- Holds one necklace, bracelet or pair of earrings under the rim of a turning wheel. The user lifts the piece off with two fingers.
- Datum: the lowest point of the rim, which is 4.5 mm steel wire. The part hangs from there for good.
- It serves two rims. On the tighter one, whose centreline radius is 86.75 mm, 21 parts sit 26 mm apart, and pendants 25 mm wide must hang side by side.
- Room: 35 mm outward from the datum and 60 mm down.
- Load: up to 3 N. The piece must stay on while the wheel turns.
- Fine chain must not snag.
- 44 to a stand, so 880,000 a year.

At 880,000 a year the part must come off a wire former in one bend and need no fitting. It is 2.5 mm S355 wire: a 20 mm shank, a bend of 7 mm radius through 172 degrees, and a 10.5 mm tip.

The tip points outward, where the fingers are, and the seat lies 7 mm further out than the rim's centreline. On the tighter rim this opens the pitch from 26 to 28 mm. The tip rises 15 mm above the seat, so a piece stays on as the wheel turns. It ends 10 mm below the rim and 13 mm from the shank, which leaves room to lift a chain out.

Stress is low: 3 N × 7 mm / 1.53 mm³ = 14 MPa. The top is cut square, so that its whole section is welded to the rim. Tumbling smooths the cut ends for fine chain.

The part in CadQuery (millimetres):

```python
"""Hook. Hangs from the origin, its tip toward +x; cut square, so that the whole section is welded."""

import math

import cadquery as cq

WIRE = 2.5
HOOK_SHANK, HOOK_R, HOOK_BEND, HOOK_TIP = 20, 7, 172, 10.5


def bent_wire(path):
    return cq.Workplane("XY").circle(WIRE / 2).sweep(path)


def bend_point(angle):
    a = math.radians(angle)
    return HOOK_R * (1 - math.cos(a)), -HOOK_SHANK - HOOK_R * math.sin(a)


path = (
    cq.Workplane("XZ")
    .lineTo(0, -HOOK_SHANK)
    .threePointArc(bend_point(HOOK_BEND / 2), bend_point(HOOK_BEND))
    .polarLine(HOOK_TIP, HOOK_BEND - 90)
)

result = bent_wire(path)
```
